Brake fluid has to get from the hose end to the caliper's inlet, both fixed to the same housing. Put the origin at the inlet's flare seat, with y along the piston toward the disc, x up along the line of the guide pins and z away from the wheel's centre.

The hose's seat is at x 48.8, y -17.5, z 27.5 mm. The line leaves the inlet in the xz plane at 143° from +x toward +z, and leaves the hose's seat parallel to that plane at 156.5°. A bracket's sheet blocks everything beyond y -32.

Both ends take 4.75 mm tube with ISO 4038 flares and M10 x 1 nuts, 18 mm long, which must slide back 10.4 mm to come out of their ports. Pressure reaches 120 bar, and the passage should be at least 2.5 mm. Road salt and stones hit it. 400,000 a year.

Both ends point to the same side, so the line must leave the inlet, turn back and come round to the hose. Four bends do it, all on one 7.5 mm radius, so the bender needs a single former. The tube's centre stays at y -22.5 or nearer, clear of the bracket.

The tube is mild steel, 4.76 mm with a 0.7 mm wall, bought with its coating against salt. Its 3.36 mm bore passes the flow easily, and 120 bar gives 12 × 3.36 / (2 × 0.7) = 29 MPa.

The end legs are straight for more than 32 mm. After flare and nut, about 12 mm remain, enough for the nuts to slide back out of their ports.

The flares are 7.1 mm across, too wide for the nuts to pass. The nuts therefore go on the cut tube first; then the ends are flared and the tube is bent. Its developed length is about 157 mm.

The part in CadQuery (millimetres):

```python
"""Pipe. The origin lies on the piston's axis, with the inlet's flare seat at (-6.9, -5.5, 22.4); the axes run as in the brief."""

from math import cos, radians, sin, tan
import cadquery as cq

PORT_DRILL = 9
PORT_DEPTH = 11
PORT_CONE = tan(radians(31))
INLET_AT = (-17, -5.5, 30)
INLET_ANGLE = 143
PIPE_D, PIPE_WALL, PIPE_BEND, FLARE_D, FLARE_H = 4.76, 0.7, 7.5, 7.1, 2.3
PIPE_ENDS, PIPE_CORNERS = (38, 40), [(-43, -27, 55), (-5, -28, 40)]
PIPE_BORE = PIPE_D - 2 * PIPE_WALL
FLARE_DEPTH = PORT_DEPTH + (PORT_DRILL - PIPE_BORE) / 2 * PORT_CONE
HOSE_AT = (45, -23, 48.5)
HOSE_ANGLE = -23.5
HOSE_NOSE = 16


def heading(angle):
    """A direction in the xz plane, at this angle from +x toward +z."""
    return cq.Vector(cos(radians(angle)), 0, sin(radians(angle)))


def spun(profile, about):
    """Revolves (radius, height) corners about a plane's z."""
    body = cq.Workplane("XZ").polyline(profile).close().revolve(360, (0, 0, 0), (0, 1, 0))
    return cq.Workplane(obj=body.val().moved(about.location))


def pipe_points(extra=0.0):
    inlet, hose = heading(INLET_ANGLE), heading(HOSE_ANGLE)
    start = cq.Vector(*INLET_AT) - inlet * FLARE_DEPTH
    end = cq.Vector(*HOSE_AT) + hose * (FLARE_DEPTH - HOSE_NOSE)
    return [
        start - inlet * extra,
        start + inlet * PIPE_ENDS[0],
        *(cq.Vector(*corner) for corner in PIPE_CORNERS),
        end - hose * PIPE_ENDS[1],
        end + hose * extra,
    ]


def bent_pipe(points):
    path = cq.Wire.makePolygon(points).fillet(PIPE_BEND)
    return (
        cq.Workplane(cq.Plane(points[0], normal=points[1] - points[0]))
        .circle(PIPE_D / 2)
        .circle(PIPE_BORE / 2)
        .sweep(path)
    )


points = pipe_points()
flare = [
    (PIPE_BORE / 2, 0),
    (FLARE_D / 2, (FLARE_D - PIPE_BORE) / 2 * PORT_CONE),
    (FLARE_D / 2, FLARE_H),
    (PIPE_BORE / 2, FLARE_H),
]
pipe = bent_pipe(pipe_points(-FLARE_H))
for end, towards in ((points[0], points[1]), (points[-1], points[-2])):
    pipe = pipe.union(spun(flare, about=cq.Plane(end, normal=towards - end)))

result = pipe
```
